- Feeds or vents the piston that reduces a pump's stroke, and so holds the delivery pressure.
- Datum: centre of the control port in the valve body; heights upward.
- Bore: 8 mm, from -15 to 26 mm, then 12 mm wide.
- 4 mm cross drillings: delivery at -12, control port at 0, vent at 9 and a drain at 18 mm. The drain has to pass across the bore at all times.
- At rest the control port is open to the vent; lifted by 1.6 mm, it is open to delivery.
- The vent runs on through a second spool, which at 280 bar puts delivery pressure on it instead. It must therefore stay sealed from the drain.
- Above: a spring of 8.5 mm outside diameter pushes down with 55 N. A fixed skirt, 9 to 11 mm in diameter, ends at 29.6 mm and limits the lift.
- Up to 280 bar acts from below. The room above fills only through this part, slowly, and a solenoid empties it through a 1.2 mm hole.
- Clean oil, no soft seals; 400 a year.

The spool balances delivery pressure below against the same pressure plus a spring above. With 55 N on 50 mm², it should lift once the room above is 11 bar lower.

That room fills through a 0.8 mm orifice, which has less than half the area of the 1.2 mm outlet, so the pressure can fall. A 3.5 mm bore from the top leaves the orifice only 4.8 mm long, which a small drill can manage.

The control land is 4 mm long, like its port. At rest it leaves 0.8 mm open to the vent, at full lift 0.8 mm to delivery, and halfway it shuts both. A second waist, from 15 to 20 mm, lets the drain pass.

Case-hardened steel, ground to 0.012 mm play, seals and resists wear. Shallow grooves even out the pressure round the lands. At the 5.5 mm waists the wall is 1 mm and sees about 66 MPa with 280 bar inside, or 94 MPa in compression with 280 bar in the vent and none inside. The 11 mm head carries the spring and meets both stops.

A flat underside on the head can hold the spool down. It rests on the step of the bore, and from there oil leaks along the upper land to the drain. If the pressure under this 45 mm² ring is only a tenth below that above it, the spool lifts at 33 bar instead of 11: with 247 bar left above, the ring adds 110 N to the spring's 55 N. The underside therefore has a recess 0.5 mm deep, out to 10 mm in diameter, and two slots 1 mm wide and equally deep across the rim that is left, so that the full pressure gets beneath.

The model, in CadQuery:

```python
"""Main spool."""

import cadquery as cq

SPOOL_FIT = 0.012
A_Z = 0
LINK_Z = 9
T_Z = 18
WAY_D = 4
SPOOL_STROKE = 1.6
MAIN_D, MAIN_STEM, MAIN_HEAD, MAIN_FLOOR_Z, MAIN_BORE, ORIFICE = 8, 5.5, (11, 2), 26, (3.5, 26), 0.8
BALANCE_W = 0.8
BALANCE_DEPTH = 0.3
HEAD_RECESS, HEAD_SLOT_W = (10, 0.5), 1  # they let the full pressure in under the head


def metering(way):
    """Top and bottom of a land as wide as its drilling: at rest it opens it upward, at full stroke to delivery."""
    return way + (WAY_D - SPOOL_STROKE) / 2, way - (WAY_D + SPOOL_STROKE) / 2


def balancing(d, *middles):
    return [(d - 2 * BALANCE_DEPTH, z + BALANCE_W / 2, z - BALANCE_W / 2) for z in middles]


MAIN_LAND = MAIN_D - SPOOL_FIT
MAIN_GROOVES = [  # diameter, top and bottom
    (MAIN_STEM, T_Z + 2, T_Z - 3), (MAIN_STEM, LINK_Z + 1, metering(A_Z)[0]),
    *balancing(MAIN_D, T_Z + 5.6, T_Z + 3.8, LINK_Z + 4.4, LINK_Z + 2.6, A_Z - SPOOL_STROKE / 2),
]


def grooved(blank, grooves):
    for d, top, bottom in grooves:
        ring = cq.Workplane("XY", origin=(0, 0, bottom)).circle(MAIN_D).circle(d / 2).extrude(top - bottom)
        blank = blank.cut(ring)
    return blank


spool_end = metering(A_Z)[1]
main = (
    cq.Workplane("XY", origin=(0, 0, spool_end))
    .circle(MAIN_LAND / 2)
    .extrude(MAIN_FLOOR_Z - spool_end)
    .faces(">Z")
    .workplane()
    .circle(MAIN_HEAD[0] / 2)
    .extrude(MAIN_HEAD[1])
)
main = grooved(main, MAIN_GROOVES)
recess = cq.Workplane("XY", origin=(0, 0, MAIN_FLOOR_Z)).circle(HEAD_RECESS[0] / 2).circle(MAIN_LAND / 2).extrude(HEAD_RECESS[1])
slots = (  # across the rim only, clear of the land
    cq.Workplane("XY", origin=(0, 0, MAIN_FLOOR_Z))
    .pushPoints([(MAIN_HEAD[0] / 2, 0), (-MAIN_HEAD[0] / 2, 0)])
    .rect(MAIN_HEAD[0] - HEAD_RECESS[0] + 1, HEAD_SLOT_W)
    .extrude(HEAD_RECESS[1])
)
main = main.cut(recess).cut(slots)
main = main.faces(">Z").workplane().hole(*MAIN_BORE)
main = main.faces(">Z").workplane().hole(ORIFICE)

result = main
```
